The torso of a sweeping desk fan turns about a fixed upright stud, and this part limits the turn to 37.5 degrees each way. The stud is 13.9 mm thick. Above a shoulder it has two flats, 12.4 mm apart, over which the part drops. A lug that turns with the torso, 5 mm wide and reaching from 11 to 14 mm from the axis, rises to 2.8 mm above that shoulder. In the middle of the turn it stands out from the axis parallel to the flats. On top of the part lies a greased steel arm with a 21 mm hub, pressed down with 58 N; it slips on the part and must pass clear over the lug. A nut under the arm leaves a radius of 16.5 mm free round the axis. A hand can drive the lug against its stop with 2.2 N m. 40,000 a year are needed.

One flat plate can be stop, friction face and spacer at once. It is 3 mm thick, so the arm on top clears the lug by 0.2 mm.

The outline is 27.6 mm across, well inside the nut's path. A notch in its edge goes in to a radius of 10.4 mm, which leaves the lug 0.6 mm of air, and its flanks meet the lug squarely at 37.5 degrees. At 2.2 N m the lug presses with 2,200 / 12 = 183 N on 2 by 2.8 mm between its inner face and the notch's rounded outer corner, or 33 MPa, which mild steel takes easily.

The hole has two flats with 0.1 mm of play on the stud's, so the plate can't turn and rests on the shoulder. Between hole and notch 3.4 mm of metal remain. Hole and outline are punched at two stations, and the plate is zinc-plated.

CAD program (build123d, mm):

```python
"""Stop plate. Keyed on the stud. The arm rubs on it, and the ends of its notch stop the torso's lug"""

from build123d import *

STUD_D = 14
STUD_FLATS = 12.4
KEYED_HOLE = (STUD_D + 0.05, STUD_FLATS + 0.1)  # the hole's round, and the distance between its flats
STOP_LUG, STOP_ANGLE, STOP_D, STOP_T = (11, 14, 5), 37.5, 27.6, 3  # the lug's from, to and width, and the plate that it meets
CUT, KEEP = Mode.SUBTRACT, Mode.INTERSECT


def level(z):
    """The plane z; it looks up."""
    return Plane.XY.offset(z)


def flatted(plane, d, flats, spots=((0, 0),), turn=0):
    """A round with two flats, which look along y."""
    with BuildSketch(plane) as sketch:
        with Locations(*spots):
            Circle(d / 2)
            Rectangle(2 * d, flats, rotation=turn, mode=KEEP)
    return sketch.sketch


flank = lambda reach, side: tuple(Vector(reach, side * STOP_LUG[2] / 2).rotate(Axis.Z, side * STOP_ANGLE))[:2]
with BuildSketch() as notch:
    Polygon(flank(6, -1), flank(STOP_D, -1), flank(STOP_D, 1), flank(6, 1), align=None)
    Circle(STOP_LUG[0] - 0.6, mode=CUT)
with BuildSketch() as outline:
    Circle(STOP_D / 2)
    add(notch.sketch, mode=CUT)
    fillet(outline.vertices().sort_by(Axis.X)[-4:], 0.5)
with BuildPart() as plate:
    extrude(outline.sketch, STOP_T)
    extrude(flatted(level(0), *KEYED_HOLE), STOP_T, mode=CUT)

result = plate.part
```
